The rear end of our servo motor needs a lid over its encoder that also carries the signal socket. Splashes must stay out, and the material near live parts must not feed a flame.

Datum: the rear bracket's face, about 40 mm square. Seen from behind, its upper right and lower left corners are scooped out, from about 13 mm beside the axis and 14 mm above or below it. The key for the motor's mounting screws passes there, so the lid must leave both scoops free. A 1 mm rubber gasket lies on the bracket's face, to be squeezed to 0.8. Four M2.5 x 20 screws on a 41 mm circle at 34°, 151°, 214° and 299° need about 4 mm of thread, with 1.1 mm of washers under each head.

Inside are a 34 mm round board, up to 12 mm from the datum, and a wire loop behind it, up to 18 mm. The lid may reach 30 mm back.

The socket sits on top, 23 mm above the axis, centred at x = 5 and 10 mm back. Its 9.2 x 7 block goes through the wall. Two snap arms, 11.3 mm over their outsides, catch 5 mm below its seat, and it is bedded in liquid gasket. 3,000 a year.

Screw ears, the socket's deck and a closed shell in one piece point to injection moulding. PBT-GF30 V0 is stiff and self-extinguishing.

The rear wall is 1.5 mm thick, and the inside is 18.2 mm deep, so the wire loop keeps about 1 mm of air. A 35.2 mm round room clears the board. Most walls have half a degree of draft.

The ears are 14.2 mm high, which leaves the screws 3.9 mm of thread. A stop 0.8 mm high round each hole bears on the bracket, so the gasket is squeezed by a fifth, provided that the screws are tightened to no more than 0.15 N·m. That pulls about 300 N, or 56 N/mm² on the stop's 5.3 mm²; a screw turned as hard as it can bear would crush its stop.

The arms' length sets the wall under the socket at about 4.8 mm, so they catch with 0.2 mm of play. So thick a spot may sink in moulding; the first shots must show it. Round the 11.4 x 7.2 mm window a groove 1 mm wide and 0.5 deep holds the bead of liquid gasket.

The model, in CadQuery:

```python
"""Encoder cover. z = 0 is its foot on the squeezed gasket, 0.8 behind the bracket's face; z points to the rear and y up."""

import math
import cadquery as cq

CLEARANCE = {2: 2.4, 2.5: 2.9, 3: 3.4, 4: 4.5, 6: 6.6}
MOTOR_SIDE = 40
SCOOP_X = 13.4
SCOOP_Y = 14
SCOOP_R = 3
GASKET_GAP = 0.8
STOP_D = 3.9
COVER_L, COVER_WALL, COVER_DRAFT, COVER_EDGE_R = 19.7, 1.5, 0.5, 0.4
COVER_TOP, COVER_BULGE_D, BULGE_BLEND, NOTCH, NOTCH_KNEE = 20.8, 40.8, 10, 13, 15.6
EAR_L, EAR_RECESS_R = 14.2, 4.2
COVER_CIRCLE = 41
COVER_ANGLES = (34, 151, 214, 299)
COVER_SCREW = 2.5
COVER_ROOM_D, COVER_ROOM_TOP = 35.2, 18.3
GATE_D, GATE_PIP_D, GATE_DEPTH = 6, 2.4, 0.2
DECK_X, DECK_W, DECK_END_W, DECK_KNEE, DECK_LOW, DECK_TOP = 5, 27, 23, 8.2, 20, 22
DECK_BLEND_R, DECK_STEP_R = 2, 0.6  # under its overhang, and along its left side
SIGNAL_AT, TIER_H, TIERS = 9.2, 0.5, ((25.6, 17, 5), (23.6, 14.6, 4.5))
SIGNAL_WINDOW = (11.4, 7.2)
LATCH_L = 5
SEALANT_W, SEALANT_DEPTH, SEALANT_LAND = 1, 0.5, 0.6  # groove round the window, under the signal connector


def polar(radius, angle):
    return radius * math.cos(math.radians(angle)), radius * math.sin(math.radians(angle))


def spots(circle, angles):
    return [polar(circle / 2, angle) for angle in angles]


def corner_cut(x, y, radius, turn=0):
    """All that lies beyond x and y, with its corner rounded."""
    place = cq.Location((0, 0, 0), (0, 0, 1), turn) * cq.Location((x + MOTOR_SIDE / 2, y + MOTOR_SIDE / 2, 0))
    return cq.Sketch().rect(MOTOR_SIDE, MOTOR_SIDE).vertices().fillet(radius).reset().moved(place)


def cover_outline():
    """The cover's foot, with the four ears for its screws."""
    side, bulge = MOTOR_SIDE / 2, COVER_BULGE_D / 2
    # each bulge runs into the straight side at foot, and its blend ends at (out, along)
    foot = math.sqrt((bulge + BULGE_BLEND) ** 2 - (side + BULGE_BLEND) ** 2)
    share = bulge / (bulge + BULGE_BLEND)
    out, along = share * (side + BULGE_BLEND), share * foot
    wire = (
        cq.Workplane("XY")
        .moveTo(SCOOP_X, COVER_TOP)
        .lineTo(-NOTCH, COVER_TOP)
        .lineTo(-NOTCH, NOTCH_KNEE)
        .lineTo(-NOTCH_KNEE, NOTCH)
        .lineTo(-side, NOTCH)
        .lineTo(-side, foot)
        .tangentArcPoint((-out, along), relative=False)
        .threePointArc((-bulge, 0), (-out, -along))
        .tangentArcPoint((-side, -foot), relative=False)
        .lineTo(-side, -SCOOP_Y)
        .lineTo(-SCOOP_X, -SCOOP_Y)
        .lineTo(-SCOOP_X, -side)
        .lineTo(-foot, -side)
        .tangentArcPoint((-along, -out), relative=False)
        .threePointArc((0, -bulge), (along, -out))
        .tangentArcPoint((foot, -side), relative=False)
        .lineTo(NOTCH, -side)
        .lineTo(NOTCH, -NOTCH_KNEE)
        .lineTo(NOTCH_KNEE, -NOTCH)
        .lineTo(side, -NOTCH)
        .lineTo(side, -foot)
        .tangentArcPoint((out, -along), relative=False)
        .threePointArc((bulge, 0), (out, along))
        .tangentArcPoint((side, foot), relative=False)
        .lineTo(side, SCOOP_Y)
        .lineTo(SCOOP_X, SCOOP_Y)
        .close()
        .val()
    )
    face = cq.Face.makeFromWires(wire)
    corners = [v for v in face.Vertices() if min(abs(v.X), abs(v.Y)) > NOTCH - 0.1]
    face = face.fillet2D(0.8, [v for v in corners if max(abs(v.X), abs(v.Y)) > SCOOP_Y + 0.1])
    return face.fillet2D(SCOOP_R, [v for v in face.Vertices() if max(abs(v.X), abs(v.Y)) < SCOOP_Y + 0.1])


def ear_recesses(grow=0.0):
    """Room for the four screw heads; two lie in the scooped corners. Grown or shrunk, it follows all four screws."""
    radius = EAR_RECESS_R + grow
    sketch = cq.Sketch()
    ears = list(zip(spots(COVER_CIRCLE, COVER_ANGLES), (0, 180, 180, 270)))
    for (x, y), way in ears if grow else ears[1::2]:
        dx, dy = polar(5, way)
        sketch = sketch.push([(x + dx, y + dy)]).slot(10, 2 * radius, way).reset()
    for turn in (0, 180):
        sketch = sketch.face(corner_cut(SCOOP_X + 0.1 - grow, SCOOP_Y / 2 - grow, radius, turn))
    return sketch.clean()


def cover_body():
    """The outside of the encoder cover, with the deck that carries the signal connector."""
    lean = math.tan(math.radians(COVER_DRAFT))
    recesses = (
        cq.Workplane("XY")
        .placeSketch(ear_recesses())
        .extrude(COVER_L - EAR_L, taper=1)
        .mirror("XY", (0, 0, COVER_L / 2))
    )
    body = cq.Workplane("XY").add(cover_outline()).extrude(COVER_L, taper=COVER_DRAFT).cut(recesses)

    def underside(z):
        return DECK_LOW - 0.1 + z * lean

    sections = []
    for z, width in ((0, DECK_W + 0.2), (DECK_KNEE, DECK_W), (COVER_L, DECK_END_W)):
        left, right = DECK_X - width / 2, DECK_X + width / 2
        corners = [(left, underside(z), z), (right, underside(z), z), (right, DECK_TOP, z), (left, DECK_TOP, z)]
        sections.append(cq.Wire.makePolygon(corners, close=True))
    body = body.union(cq.Workplane(obj=cq.Solid.makeLoft(sections, True)))

    def under_overhang(e):
        c = e.Center()
        return abs(c.x - SCOOP_X) < 0.3 and abs(c.y - underside(c.z)) < 0.01

    def beside_deck(e):
        c = e.Center()
        return abs(c.y - COVER_TOP) < 0.2 and DECK_X - DECK_W / 2 - 0.2 < c.x < 0

    def lengthwise(e):
        return abs(e.tangentAt(0.5).z) > 0.9

    body = body.edges().filter(lengthwise).filter(under_overhang).fillet(DECK_BLEND_R)
    body = body.edges().filter(lengthwise).filter(beside_deck).fillet(DECK_STEP_R)
    body = body.edges(">Z").fillet(COVER_EDGE_R)

    for k, (width, height, radius) in enumerate(TIERS):
        tier = (
            cq.Workplane("XY", origin=(DECK_X, DECK_TOP + k * TIER_H, SIGNAL_AT))
            .box(width, TIER_H, height, centered=(True, False, True))
            .edges("|Y")
            .fillet(radius)
        )
        body = body.union(tier)

    stops = cq.Workplane("XY").pushPoints(spots(COVER_CIRCLE, COVER_ANGLES)).circle(STOP_D / 2).extrude(-GASKET_GAP)
    gate = (
        cq.Workplane("XZ")
        .polyline([
            (GATE_PIP_D / 2, COVER_L - GATE_DEPTH),
            (GATE_D / 2 - GATE_DEPTH, COVER_L - GATE_DEPTH),
            (GATE_D / 2, COVER_L),
            (GATE_PIP_D / 2 - GATE_DEPTH, COVER_L),
        ])
        .close()
        .revolve(360, (0, 0, 0), (0, 1, 0))
    )
    return body.union(stops).cut(gate)


def room_outline(with_board):
    """The inside of the cover: one wall in from the outside, and round where the board lies."""
    side, step = MOTOR_SIDE / 2 - COVER_WALL, NOTCH - COVER_WALL
    sketch = (
        cq.Sketch()
        .push([(0, (COVER_ROOM_TOP - side) / 2)])
        .rect(2 * step, side + COVER_ROOM_TOP)
        .reset()
        .rect(2 * side, 2 * step)
        .clean()
        .face(ear_recesses(COVER_WALL - 0.2), mode="s")
    )
    if with_board:
        sketch = sketch.circle(COVER_ROOM_D / 2)
    return sketch.clean()


def cover_room():
    board_room = cq.Workplane("XY").placeSketch(room_outline(True)).extrude(EAR_L - COVER_WALL, taper=COVER_DRAFT)
    full_room = cq.Workplane("XY").placeSketch(room_outline(False)).extrude(COVER_L - COVER_WALL, taper=COVER_DRAFT)
    return board_room.union(full_room)


def signal_face():
    """The seat of the signal connector, on top of the tiers."""
    return cq.Workplane("XZ", origin=(DECK_X, DECK_TOP + len(TIERS) * TIER_H, SIGNAL_AT))


def signal_window():
    return signal_face().rect(*SIGNAL_WINDOW).extrude(LATCH_L + 0.5, taper=COVER_DRAFT)


def sealant_groove():
    """Takes the bead of liquid gasket in which the signal connector is bedded."""
    bead = signal_face().rect(*SIGNAL_WINDOW).offset2D(SEALANT_LAND + SEALANT_W).extrude(SEALANT_DEPTH, taper=COVER_DRAFT)
    land = signal_face().rect(*SIGNAL_WINDOW).offset2D(SEALANT_LAND).extrude(SEALANT_DEPTH, taper=-COVER_DRAFT)
    return bead.cut(land)


def cover_screw_holes():
    """Cored from the inside, and narrowing toward the screw's head."""
    radius = CLEARANCE[COVER_SCREW] / 2
    pin = cq.Solid.makeCone(radius, radius - 0.13, GASKET_GAP + EAR_L)
    return [cq.Workplane(obj=pin.moved(cq.Location((x, y, -GASKET_GAP)))) for x, y in spots(COVER_CIRCLE, COVER_ANGLES)]


cover = cover_body()
for hollow in [cover_room(), signal_window(), sealant_groove(), *cover_screw_holes()]:
    cover = cover.cut(hollow)

result = cover
```
